- Covers the steel cross brace under a patient's calf, and the sleeves it is welded to, so that hands, skin and bedding don't meet bare metal.
- Datum: midway between the two sleeves, on the plane of their axes.
- Sleeves: chromed, 224 mm apart, with a 20 mm diameter waist 86 mm long between thicker collars.
- Brace: 30 mm wide. Its underside is flat for about 50 mm to each side, 31 mm below the datum, then slopes up to the sleeves. The tips of the pad's two M5 screws stand 0.5 mm out of the flat, 25 mm to each side of the middle.
- It carries none of the leg's weight, but bedding rubs on it and it is wiped daily.
- The collars must stay free for clamp knobs.
- 300 a year.

One band does the whole job. It runs flat under the brace, rises to each sleeve and wraps it from the outside through about 236 degrees. The sleeve's outer half, which a hand meets first, is fully covered.

The band is 78 mm wide, 4 mm short of the collars at each end. It stays clear of the knobs and hides the 30 mm brace with plenty to spare.

Laid flat it is a plain rectangle, 337 x 78 mm, with 2 mm corners. It is cut from sheet and needs no joint in the middle. Leather 2 mm thick bends round a 20 mm sleeve and stands up to rubbing. It is glued to the sleeves, since it has no load to hold. Between them it is free, so it gives way by 0.5 mm where the screw tips press on it, and its full 2 mm still covers them.

The part in CadQuery (millimetres):

```python
"""Calf sling. The origin is the middle of its underside, 33 mm below the plane of the sleeves' axes; x runs across the leg and z up."""

from math import asin, atan2, cos, degrees, hypot, radians, sin
import cadquery as cq

CALF_Y = 112
GLUE = 0.05  # film between leather and tube
SLEEVE_WAIST = 20
BRACE_T = 4
LEATHER = 2
SLING_W = 78
SLING_R = 20
CALF_CRADLE = dict(y=CALF_Y, belly=27, flat=50)
LIP = 4  # straight end beyond the sleeve


def on_bend(centre, r, angle, along=0):
    """The point at an angle round a bend from its lowest point, then straight on along the tangent."""
    a = radians(angle)
    return (
        centre[0] + r * sin(a) + along * cos(a),
        centre[1] - r * cos(a) + along * sin(a),
    )


def folded_sling(cradle, t):
    """Under the brace and round each sleeve from the outside."""
    run, rise, loop = cradle["y"] - cradle["flat"], cradle["belly"] + BRACE_T - SLING_R, SLEEVE_WAIST / 2 + GLUE
    tilt = degrees(atan2(rise, run) + asin((SLING_R - loop) / hypot(run, rise)))
    wrap = 255
    brace = (cradle["flat"], t + SLING_R)
    sleeve = (brace[0] + run, brace[1] + rise)

    half = (
        cq.Workplane("XZ")
        .moveTo(0, 0)
        .lineTo(cradle["flat"], 0)
        .threePointArc(on_bend(brace, SLING_R + t, tilt / 2), on_bend(brace, SLING_R + t, tilt))
        .lineTo(*on_bend(sleeve, loop + t, tilt))
        .threePointArc(on_bend(sleeve, loop + t, (tilt + wrap) / 2), on_bend(sleeve, loop + t, wrap))
        .lineTo(*on_bend(sleeve, loop + t, wrap, LIP))
        .lineTo(*on_bend(sleeve, loop, wrap, LIP))
        .lineTo(*on_bend(sleeve, loop, wrap))
        .threePointArc(on_bend(sleeve, loop, (tilt + wrap) / 2), on_bend(sleeve, loop, tilt))
        .lineTo(*on_bend(brace, SLING_R, tilt))
        .threePointArc(on_bend(brace, SLING_R, tilt / 2), (cradle["flat"], t))
        .lineTo(0, t)
        .close()
        .extrude(SLING_W / 2, both=True)
    )
    # round the corners of the lip
    half = (
        half.edges("%LINE")
        .filter(lambda e: e.Length() < t + 0.01 and e.Center().x > 1)
        .fillet(2)
    )
    return half.mirror("YZ", union=True)


result = folded_sling(CALF_CRADLE, LEATHER)
```
